One small motor must close both jaws of a robot hand evenly. This gear passes its torque to the jaws' two sliders.

1. The sliders lie on opposite sides of the motor's axis. They are brass, 6 mm thick, with rack teeth of module 0.5 and 20° pressure angle. Each pitch line is 5 mm from the axis.
2. The motor's shaft is 4 mm across with a flat 1.5 mm from its centre along its last 5.2 mm, and ends 0.3 mm below the sliders' outer face. Fingers pass over it just above that face. The sliders' guide carriages pass under the gear's teeth, level with the sliders' inner face.
3. Torque 0.7 N m, 1.4 at peak, shared by both sliders. Each travels 40 mm, back and forth all day.
4. The mesh must not jam if the racks sit slightly close.
5. There is no room for a set screw.
6. 20 a year.

A pitch radius of 5 mm at module 0.5 means 20 teeth. What remains to settle is strength, wear, play and the hold on the shaft.

At peak each mesh carries 1.4 / 2 / 0.005 = 140 N. Over a 5.2 mm face that is 140 / (5.2 × 0.5 × 0.32) = 168 MPa at the tooth's root, which C45 takes without hardening. In a full stroke each of its teeth meshes two or three times, a rack's once at most, so the gear gets the harder metal; steel on brass also runs well with little grease.

The 5.2 mm width stays inside the 6 mm racks and ends level with the shaft, clear of the fingers. At its other end the gear rests on the shoulder of the shaft's flat, 0.5 mm clear of the carriages.

The teeth are cut about 0.05 mm thin at the pitch line, so the gear has play on both racks.

The bore has a flat to match the shaft's, with 0.02 mm for adhesive. The adhesive, a retaining compound, carries the torque: on 50 mm² of round bore, 2 mm from the axis, 1.4 N m shears it at 14 MPa, and the strong grades hold about 25 on clean steel. The flat is the reserve; alone it would be pressed to some 460 MPa at its edge at peak, beyond the yield of unhardened C45. The gear is turned, parted off, broached and then hobbed.

The part in CadQuery (millimetres):

```python
"""Pinion. Module 0.5, 20 teeth, bonded on the flat of the motor's shaft."""

import math
import cadquery as cq

SLIP = 0.04
HAND_SHAFT_R = 2
SHAFT_FLAT = 1.5
MODULE = 0.5
PINION_TEETH = 20
RACK_T = 6


def polar(radius, angle):
    return (radius * math.cos(math.radians(angle)), radius * math.sin(math.radians(angle)))


PITCH_R = MODULE * PINION_TEETH / 2
PINION_T = RACK_T - 0.8


def pinion_bore():
    r, flat = HAND_SHAFT_R + SLIP / 2, SHAFT_FLAT + SLIP / 2
    y = math.sqrt(r**2 - flat**2)
    return cq.Workplane("XY").moveTo(flat, -y).threePointArc((-r, 0), (flat, y)).close().extrude(PINION_T)


base, root = PITCH_R * math.cos(math.radians(20)), PITCH_R - 1.25 * MODULE
involute = lambda r: math.degrees(math.tan(a := math.acos(min(base / r, 1))) - a)
half = lambda r: 90 / PINION_TEETH - 0.3 + involute(PITCH_R) - involute(r)

outline = cq.Workplane("XY").moveTo(*polar(root, -half(root)))
for a in range(0, 360, 360 // PINION_TEETH):
    rise, fall = [[polar(r, a + side * half(r)) for r in (root, base, PITCH_R, PITCH_R + MODULE)] for side in (-1, 1)]
    outline = (
        outline.lineTo(*rise[1])
        .threePointArc(rise[2], rise[3])
        .lineTo(*fall[3])
        .threePointArc(fall[2], fall[1])
        .lineTo(*fall[0])
    )
    if a + 360 // PINION_TEETH < 360:
        outline = outline.lineTo(*polar(root, a + 360 / PINION_TEETH - half(root)))

pinion = outline.close().extrude(PINION_T).cut(pinion_bore())

result = pinion
```
